Design the screw closure of a 50 mL laboratory tube, which must seal both the bare tube and, during a spin at 2,500 x g, a filter cup hanging in it. Measured from the tube's rim, the mouth tapers from 28.6 mm to 27.8 mm at 4 mm down, the rim is 30.1 mm outside, and a two-start 32.5 x 2.5 mm thread lies 1.2 to 9.7 mm down, with the neck ending at 11 mm; the cup's flange, 30.4 mm across, puts a flat face 1.5 mm above the rim, unbroken between diameters of 26.5 and 29.8 mm. Gloved fingers close it with 550 N·mm in two turns or fewer, neighbouring tubes stand at 36 mm pitch, the top may stand 3 mm above the bare rim, and 500,000 a year see water, ethanol wipes and 4 to 50 °C.

Two seats at different heights suggest one projecting lip that can seal on its side or on its end. I mould it in HDPE, which is soft enough to do without a liner.

The lip is an upright plug, 28.5 mm across, 2 mm long and 0.9 mm thick, thinning to 0.8. In the bare mouth it wedges about 0.1 mm a side before the ceiling stops on the rim. Over the cup its rounded nose leaves a flat land 0.2 mm wide at 27.7 mm diameter, well inside the unbroken face. With friction of 0.2, 550 N·mm gives about 76 N there, or 4.4 MPa.

The skirt is 11 mm deep inside, so one turn of thread still holds over the cup. Its 32.5 mm bore takes the thread and opens to 33.2 mm at the mouth as a lead-in.

The top is 1 mm thick. Ninety flutes, 0.3 mm deep, run along the draw for grip, and the 35.5 mm band at the mouth stays inside the pitch.

CAD program (CadQuery, mm):

```python
"""Cap, z = 0 at its open mouth, top upward. Screwed down on the bare tube, its ceiling at z = 11 lies on the rim.

CAPPED_L, TUBE_L, THREAD_TOP and CAP_Z are heights above the tube's tip.
"""

from math import radians, tan
import cadquery as cq

DRAFT = 0.5
LEAN = tan(radians(DRAFT))
ROOT_R = 0.3  # in loaded inside corners
CAPPED_L = 115
CAP_TOP = 1
RIM_LAND = 1.2
THREAD_D = 32.5
THREAD_L = 8.5
TUBE_L = CAPPED_L - CAP_TOP
THREAD_TOP = TUBE_L - RIM_LAND
CAP_H, CAP_D, CAP_EDGE_R = 12, 35.2, 1.2
BAND_D, BAND_H, CAP_MOUTH_D = 35.5, 1.2, 33.2
FLUTES, FLUTE_D, FLUTE_DEPTH = 90, 0.8, 0.3
PLUG_D, PLUG_L, PLUG_ROOT, PLUG_TIP, NOSE_R = 28.5, 2, 0.9, 0.8, 0.3  # drawn unbent
CEILING_Z = CAP_H - CAP_TOP
NOSE_Z = CEILING_Z - PLUG_L
CAP_Z = CAPPED_L - CAP_H
CAP_THREAD_Z = THREAD_TOP - THREAD_L - CAP_Z


def corner(r, z):
    """Selects the corner of a half section nearest to this place."""
    return cq.selectors.NearestToPointSelector((r, z, 0))


nose_r = PLUG_D / 2 - PLUG_L * LEAN
top_r = CAP_D / 2 - (CAP_H - BAND_H) * LEAN
wall = (
    cq.Sketch()
    .polygon([
        (CAP_MOUTH_D / 2, 0), (BAND_D / 2, 0), (BAND_D / 2 - BAND_H * LEAN, BAND_H), (CAP_D / 2, BAND_H),
        (top_r, CAP_H), (0, CAP_H), (0, CEILING_Z),
        (PLUG_D / 2 - PLUG_ROOT, CEILING_Z), (nose_r - PLUG_TIP, NOSE_Z), (nose_r, NOSE_Z), (PLUG_D / 2, CEILING_Z),
        (THREAD_D / 2, CEILING_Z), (THREAD_D / 2, CAP_THREAD_Z), (CAP_MOUTH_D / 2, 0),
    ])
    .vertices(corner(top_r, CAP_H))
    .fillet(CAP_EDGE_R)
    .reset()
    .vertices(corner(nose_r - PLUG_TIP, NOSE_Z) + corner(nose_r, NOSE_Z))
    .fillet(NOSE_R)
    .reset()
    .vertices(corner(PLUG_D / 2 - PLUG_ROOT, CEILING_Z) + corner(THREAD_D / 2, CEILING_Z))
    .fillet(ROOT_R)
    .reset()
)
cap = cq.Workplane("XZ").placeSketch(wall).revolve(360, (0, 0, 0), (0, 1, 0))

# grip: the flutes between the ribs run out in the rounded edge
flutes = (
    cq.Workplane("XY", origin=(0, 0, BAND_H))
    .polarArray(CAP_D / 2 - FLUTE_DEPTH + FLUTE_D / 2, 0, 360, FLUTES)
    .circle(FLUTE_D / 2)
    .extrude(CAP_H, taper=-DRAFT, combine=False)
)

result = cap.cut(flutes)
```
